In a fan heater, a hot heat sink stands above the fan inside a plastic housing. This part holds it there, leads the air through it and keeps its heat off the housing. Origin: middle of the fan's top face, x forward, z up, in mm.

- Fan: 60 square, bore 57, four 4.3 holes on a 50 square. Its leads come up at the middle of the front edge.
- Sink: 54.9 (x; 56.2 at its middle) by 56.4 (y), from z 6.5 to 44.5, lowered in from above. Its thin fins stand across x at 3.35 pitch. An insulated element 48.4 × 6.3 hangs 4 below its middle.
- The sink runs at 130 °C, and 160 °C in a fault.
- Housing: 62.3 square inside at z 0, widening by 0.5° a side; it must stay touchable.
- The stack is clamped from above with 20 N.

At up to 160 °C beside the sink, PPS-GF40 is the safe choice. The part is a square duct, moulded with an even 1.2 mm wall and 0.5° of draft that follows the housing. This leaves an air gap of 0.8 mm, broken only by slim ribs up the outside, which centre the duct with 0.2 mm play.

Four ledges carry the sink. They run along x, so each one crosses two fins; a ledge along the fins could slip between them. They stand near the corners, clear of the hanging element.

Ribs and pads guide the sink. At its foot the pads leave 0.25 mm a side, and the ribs 0.35 mm, as the fins thin towards their tips. Elsewhere the duct stands 1.7 mm or more off the faces of the outer fins, and cool air rises there, between hot fin and wall. The guides flare at the top as a lead-in for the sink.

The floor has the fan's 57 mm bore. Four pointed pegs, 4.1 mm across, drop into the fan's holes, and a notch 5.6 mm wide at the front clears its leads.

The part in build123d (millimetres):

```python
"""Sink carrier. A duct that stands on the fan: it sends the air through the fins, guides the sink and shields the housing from it."""

import math
from build123d import *

SIDE = 67
RIM = 82.7
WALL = 1.9
FLOOR = 2.5
DRAFT, CORE_DRAFT = 1, 0.5
PEG_D, PEG_H, PEG_TIP = 4.1, 3, 1.3  # pointed pegs in the fan's holes
PLAY = 0.2
GRILLE_T = 1.6
FAN_T = 25
FAN_P = 50
FAN_BORE = 57
PAD_T = 3
PAD_SQUEEZE = 1
FAN_Z = FLOOR + PAD_T - PAD_SQUEEZE
FAN_TOP = FAN_Z + FAN_T
STACK_L = 38
SINK_Z = 36
SINK_W = 56.4
FINS = 17
FIN_PITCH = 3.35
FIN_ROOT = 1.3
SINK_L, SINK_TOP = (FINS - 1) * FIN_PITCH + FIN_ROOT, SINK_Z + STACK_L
CARRIER_W, CARRIER_T, CARRIER_R, CARRIER_H = 60.7, 1.2, 2, SINK_TOP - 1 - FAN_TOP
GUIDE_AT, GUIDE_PAD_W, GUIDE_RIB_W, STAND_OFF_AT, SINK_PLAY, LEAD_IN, CARRIER_NOTCH = 22, 4, 2, 26.5, 0.2, 7, (5.6, 6)
LOW = (Align.CENTER, Align.CENTER, Align.MIN)


def inside(z):
    """Half the housing's inner width at height z above its underside, which lies 29.5 below the fan's top face."""
    return SIDE / 2 - WALL - (RIM - z) * math.tan(math.radians(CORE_DRAFT))


def peg(length):
    """A pointed peg for a hole of the fan."""
    with BuildPart() as pin:
        with BuildSketch(Plane.XZ):
            Polygon((0, 0), (PEG_D / 2, 0), (PEG_D / 2 - 0.05, length - PEG_TIP), (PEG_D / 2 - PEG_TIP, length), (0, length), align=None)
        revolve()
    return pin.part


def carrier_room():
    """The inside of the carrier, with a lead-in at its mouth."""
    width = CARRIER_W - 2 * CARRIER_T
    with BuildPart() as room:
        with BuildSketch(Plane.XY.offset(CARRIER_T)):
            RectangleRounded(width, width, CARRIER_R - CARRIER_T)
            # Ribs guide the outer fins, and pads the fins' tips
            for wall, across, guide_w in ((0, SINK_L, GUIDE_RIB_W), (90, SINK_W, GUIDE_PAD_W)):
                with PolarLocations(across / 2 + SINK_PLAY, 2, start_angle=wall):
                    with GridLocations(0, 2 * GUIDE_AT, 1, 2):
                        Rectangle(2 * CARRIER_T, guide_w, align=(Align.MIN, Align.CENTER), mode=Mode.SUBTRACT)
        extrude(amount=CARRIER_H - CARRIER_T, taper=-CORE_DRAFT)
        with BuildSketch(Plane.XY.offset(CARRIER_H)):
            RectangleRounded(width + CARRIER_T, width + CARRIER_T, CARRIER_R)
        extrude(amount=-LEAD_IN, taper=15)
        Cylinder(FAN_BORE / 2, CARRIER_T, align=LOW)
    return room.part


ledge_l = (CARRIER_W - CARRIER_T) / 2 - GUIDE_AT
with BuildPart() as carrier:
    with BuildSketch():
        RectangleRounded(CARRIER_W, CARRIER_W, CARRIER_R)
        with PolarLocations(inside(FAN_TOP) - PLAY - CARRIER_T / 2, 4):
            with GridLocations(0, 2 * STAND_OFF_AT, 1, 2):
                Rectangle(CARRIER_T, CARRIER_T)
    extrude(amount=CARRIER_H, taper=-CORE_DRAFT)
    add(carrier_room(), mode=Mode.SUBTRACT)
    # Ledges across the fins, pegs in the fan, and a notch for its leads
    with BuildSketch(Plane.XY.offset(CARRIER_T)):
        with GridLocations(2 * GUIDE_AT + ledge_l, 2 * GUIDE_AT, 2, 2):
            Rectangle(ledge_l, GRILLE_T)
    extrude(amount=SINK_Z - FAN_TOP - CARRIER_T, taper=CORE_DRAFT)
    with GridLocations(FAN_P, FAN_P, 2, 2):
        add(peg(PEG_H), rotation=(180, 0, 0))
    with BuildSketch():
        with Locations((CARRIER_W / 2, 0)):
            Rectangle(CARRIER_NOTCH[0], CARRIER_NOTCH[0])
    extrude(amount=CARRIER_NOTCH[1], taper=3 * DRAFT, mode=Mode.SUBTRACT)

result = carrier.part
```
